The front of a robot vacuum cleaner rests on one rolling ball, assembled from two pieces; you design the piece, and we need 400,000 a year. The ball turns on a fixed 3 mm steel axle whose centre is 13.5 mm above the floor. The axle is held by two ears about 23 mm apart, and the pocket above leaves a radius of 14.3 mm. Normal load is about 7 N, and 24.5 N if the robot is set down on its nose. It rolls at up to 200 rpm on hard floors and rugs, among hair and grit, and must not mark the floor.

A solid ball of 27 mm would sink and go out of round as it cools, so it is moulded hollow, in two equal halves that are welded. One mould serves both. ABS welds well and is hard enough for the load.

Each half is 11 mm wide. Together they make 22 mm and leave about 1 mm between the ears. The shell is 2.6 mm thick and the end disc 2 mm. A central tube with a 3.2 mm bore runs the whole width, so the axle bears on 22 mm: 24.5 / (3 x 22) = 0.4 MPa at worst.

A 1.2 mm peg on one side of the joint face and a 1.3 mm hole opposite let two identical halves locate each other when one is turned over.

The ball rolls on its joint, so weld flash there has to be kept down. With a joint face flat out to the edge, an ultrasonic weld would have no ridge to start from, and its flash could only go out onto the rolling surface or into the hollow. So each half has a pointed ridge 0.4 mm high and 0.8 mm wide along the middle of the shell's face, on the peg's half of the circle only and broken at the peg; it meets the plain half of the piece that is turned over. A 0.3 mm bevel round the outer edge of the joint face takes the flash. The ridge has a section of 0.8 x 0.4 / 2 = 0.16 mm2, and about half of it, 0.08 mm2, flows outward; the bevels of the two halves make a groove of 2 x 0.3 x 0.3 / 2 = 0.09 mm2.

The part in CadQuery (millimetres):

```python
"""Ball half."""

import math
import cadquery as cq

BALL_R = 13.5
BALL_W = 22


def slope(degrees):
    return math.tan(math.radians(degrees))


def on(r, z):
    return (math.sqrt(r * r - z * z), z)


half = BALL_W / 2

ball = (
    cq.Workplane("XZ")
    .moveTo(1.6, 0)
    .lineTo(3.1, 0)
    .lineTo(3.3, half - 2)
    .lineTo(*on(BALL_R - 2.6, half - 2))
    .threePointArc(on(BALL_R - 2.6, 4), (BALL_R - 2.6, 0))
    .lineTo(BALL_R - 0.3, 0)
    .lineTo(*on(BALL_R, 0.3))  # its bevel at the joint takes the weld's flash
    .threePointArc(on(BALL_R, 5), on(BALL_R, half))
    .lineTo(1.6, half)
    .close()
    .revolve(360, (0, 0), (0, 1))
)

# starts the weld; it is broken at the peg, and meets the other half's plain side
ridge = (
    cq.Workplane("XZ")
    .polyline([(BALL_R - 1.9, 0), (BALL_R - 1.5, -0.4), (BALL_R - 1.1, 0)])
    .close()
    .revolve(83, (0, 0), (0, 1))
)
for start in (6, -89):
    ball = ball.union(ridge.rotate((0, 0, 0), (0, 0, 1), start))

# peg and hole locate the two halves
peg = cq.Solid.makeCone(
    0.6, 0.6 - 1.2 * slope(5), 1.2, cq.Vector(BALL_R - 1.3, 0, 0), cq.Vector(0, 0, -1)
)
hole = cq.Workplane("XY", origin=(1.3 - BALL_R, 0, -1)).circle(1.3 / 2).extrude(2.4)
ball = ball.union(cq.Workplane(obj=peg)).cut(hole)

result = ball
```
